- Carries the inner ends of two brush halves under the middle of a robot's beam. Whatever it covers stays unswept.
- Datum: the brush axis, midway between the halves; x along the row, y up, mm.
- Beam: 80 wide, from y=73 to 113. Two rubber pads under it, at x=±28, are squeezed to 2.5.
- A saddle on the beam pulls this piece up by M5 screws at x=±72 and ±84, from y=113.
- Bearings: outside diameter 24, 6 wide, one from 1 to 7 on each side of the mid-plane; they float.
- Each half's end flange, 36 across, turns 8.5 from the mid-plane.
- Bristles, to radius 66, come within about 1.7 of the mid-plane.
- Load: 25 N down, 8 N along the row.
- Sun and dust; 300 a year.

The bristles leave little over 3 mm between them, yet the bearings need 14 mm. So the piece is milled from 15 mm plate and thinned from both sides to a 2.5 mm web between the hub and a radius of 73 mm, 7 mm past the bristle tips.

So thin a web is enough: the neck is 28 mm wide, and 25 N down with 8 N along the row, 46 mm from its upper end, stress it by less than 2 MPa. The floating bearings put little thrust on it.

The hub has a radius of 19 mm and keeps the full 15 mm, which leaves 1 mm to each turning flange. One straight 24 mm bore takes both bearings.

Above the brush the web widens into a yoke, 180 mm across, that cradles the beam with 0.5 mm each side. Its floor lies 2.5 mm below the beam, for the pads. The arms rise to the beam's top and hold the M5 threads, 12 mm deep. 6061-T6, powder coated with the bore and the threads masked: a coat of some 0.07 mm would close the bore by 0.14 mm and keep the bearings out.

The model, in CadQuery:

```python
"""Hanger."""

import cadquery as cq

BEAM_W = 80
BEAM_H = 40
BEAM_UP = 148  # beam's middle; this and BRUSH_UP, the brush axis, count from one level on the robot, and only their difference matters here
BEARINGS = {"6003": (17, 35, 10, 22.8, 23.4), "6002": (15, 32, 9, 20.4, 21), "6001": (12, 28, 8, 17.1, 17.7),
            "6901": (12, 24, 6, 15.8, 16.4), "6900": (10, 22, 6, 13.8, 14.4)}
BRUSH_UP = 55
BRUSH_D = 132
SADDLE_HOLES = (-84, -72, 72, 84)
HANGER_T, HANGER_HUB_R, HANGER_W = 15, 19, 180
HANGER_WEB, HANGER_WEB_R, HANGER_PLAY = 2.5, BRUSH_D / 2 + 7, 0.5  # thinned where the bristles pass
HANGER_TOP = BEAM_UP - BRUSH_UP + BEAM_H / 2
GRIP_GAP = 2.5
CRADLE_UP = HANGER_TOP - BEAM_H - GRIP_GAP
CORE = {3: 2.5, 4: 3.3, 5: 4.2, 6: 5.0, 8: 6.75}  # tap drills


def rounded(points, radii, t):
    """A flat plate, centred on XY, with a radius at each corner."""
    plate = cq.Workplane("XY", origin=(0, 0, -t / 2)).polyline(points).close().extrude(t)
    for (x, y), r in zip(points, radii):
        if r:
            plate = plate.edges(cq.selectors.NearestToPointSelector((x, y, 0))).fillet(r)
    return plate


def tapped(body, plane, places, d, depth):
    """Blind threads, drilled three pitches deeper."""
    return (
        body.copyWorkplane(plane)
        .pushPoints(places).hole(d, depth)
        .pushPoints(places).hole(CORE[d], depth + 3 * (d - CORE[d]))
    )


def hanger_yoke():
    """A yoke that cradles the beam, about the brush's axis."""
    side = [(HANGER_HUB_R - 5, 0), (HANGER_HUB_R - 5, CRADLE_UP - 24), (HANGER_W / 2, CRADLE_UP - 4), (HANGER_W / 2, HANGER_TOP),
            (BEAM_W / 2 + HANGER_PLAY, HANGER_TOP), (BEAM_W / 2 + HANGER_PLAY, CRADLE_UP)]
    radii = [0, 20, 8, 1, 1, 4.2]
    yoke = rounded(side + [(-x, y) for x, y in side[::-1]], radii + radii[::-1], HANGER_T)
    hub = cq.Workplane("XY", origin=(0, 0, -HANGER_T / 2)).circle(HANGER_HUB_R).extrude(HANGER_T)
    return (
        yoke.union(hub)
        .edges(cq.selectors.BoxSelector((-HANGER_HUB_R, 5, -1), (HANGER_HUB_R, HANGER_HUB_R, 1)))
        .fillet(10)
    )


hanger = hanger_yoke()
for z in (HANGER_WEB / 2, -HANGER_WEB / 2 - HANGER_T):
    hanger = hanger.cut(
        cq.Workplane("XY", origin=(0, 0, z)).circle(HANGER_WEB_R).circle(HANGER_HUB_R + 1).extrude(HANGER_T)
    )

bearing_d = BEARINGS["6901"][1]
hanger = (
    hanger.copyWorkplane(cq.Workplane("XY", origin=(0, 0, HANGER_T / 2)))
    .hole(bearing_d)
    .edges("%CIRCLE")
    .filter(lambda e: abs(e.radius() - bearing_d / 2) < 1e-4)
    .chamfer(0.5)
)
hanger = tapped(hanger, cq.Workplane("ZX", origin=(0, HANGER_TOP, 0)), [(0, x) for x in SADDLE_HOLES], 5, 12)

result = hanger
```
